A small tracked inspection robot is carried, and sometimes dragged out from under a floor, by a grip on its rear wall.

- The wall is 2.5 mm aluminium sheet with two 4.5 mm holes, 76 mm apart on a level line. The inside is reachable during assembly.
- A voltmeter 48 mm wide and 16 mm high, standing 3 mm proud and its two screw heads 4.5 mm, with a window 10 mm high in its middle, sits midway between the holes, its centre 6 mm below their line. It must stay readable from above.
- Gloved fingers must hook in behind the grip.
- Nothing may stand more than 32 mm behind the wall, where the tracks end.
- Load: 190 N at the middle, straight back or straight up.
- Mud, damp and scraping on masonry.
- 150 a year.

A plain U of 8 mm stainless 304 rod does the job in two bends, needs no coating that masonry could scrape off, and leaves the voltmeter readable from above; from straight behind it hides the top 3 mm of the window.

The centreline stands 27.5 mm off the wall. That leaves 23.5 mm between rod and wall for fingers, 20.5 mm over the voltmeter and 19 mm over its screw heads, and puts the rod's back at 31.5 mm, inside the 32 mm limit. Gloves need this reach: a large fingertip, about 16 mm thick, grows to some 19 mm in a work glove, which has 1.5 mm to spare over the voltmeter and just fits over the heads. A reach of 24 mm would be 2 mm short over the voltmeter and 3.5 mm short over the heads.

Pulled straight back, the span sees at most 190 x 76 / 4 = 3,610 N mm, or 72 MPa on 50.3 mm³. Pulled up, each leg carries 95 N x 27.5 mm = 2,610 N mm at the wall, which is 55 MPa across the tapped end. The leg only butts on the wall, so its M4 screw must hold the same moment over the 4 mm to the rod's edge: 2,610 / 4 = 650 N, or 74 MPa on 8.78 mm². The rod and even the softest stainless screws yield only above 200 MPa.

Both ends are tapped M4, 8 mm deep, and take screws from inside the wall, so no head or nut shows outside. The bends have a centreline radius of 8 mm, one rod diameter, which keeps most of the span straight.

The part in CadQuery (millimetres):

```python
"""Handle. It stands on the wall's outer face at z = 0, with z pointing straight back and y up; the origin lies midway between the wall's two holes."""

import math
import cadquery as cq

THREAD_PITCH = {3: 0.5, 4: 0.7, 6: 1}
DRILL_POINT = 118
HANDLE_D = 8
HANDLE_SPAN = 76
HANDLE_REACH = 27.5  # lets a gloved finger in over the voltmeter's screw heads
HANDLE_BEND = 8
LEG_THREAD_L = 8


def blind_hole(diameter, depth, thread=0, thread_depth=0):
    """A drilled hole from z = 0 down, with the drill's point, and its thread at the major diameter."""
    point = diameter / 2 / math.tan(math.radians(DRILL_POINT / 2))
    hole = (
        cq.Workplane("XZ")
        .polyline([(0, 0), (0, -depth - point), (diameter / 2, -depth), (diameter / 2, 0)])
        .close()
        .revolve(360, (0, 0, 0), (0, 1, 0))
    )
    if thread:
        hole = hole.union(cq.Workplane("XY").circle(thread / 2).extrude(-thread_depth))
    return hole


def tapped_hole(thread, depth):
    pitch = THREAD_PITCH[thread]
    return blind_hole(thread - pitch, depth + 3 * pitch, thread, depth)


diameter = HANDLE_D
width = HANDLE_SPAN
height = HANDLE_REACH
bend = HANDLE_BEND

thread = tapped_hole(4, LEG_THREAD_L).rotate((0, 0, 0), (1, 0, 0), 180)
path = (
    cq.Workplane("XZ")
    .moveTo(-width / 2, 0)
    .lineTo(-width / 2, height - bend)
    .tangentArcPoint((bend, bend))
    .lineTo(width / 2 - bend, height)
    .tangentArcPoint((bend, -bend))
    .lineTo(width / 2, 0)
)
rod = cq.Workplane("XY").center(-width / 2, 0).circle(diameter / 2).sweep(path)
for side in (-1, 1):
    rod = rod.cut(thread.translate((side * width / 2, 0, 0)))

result = rod
```
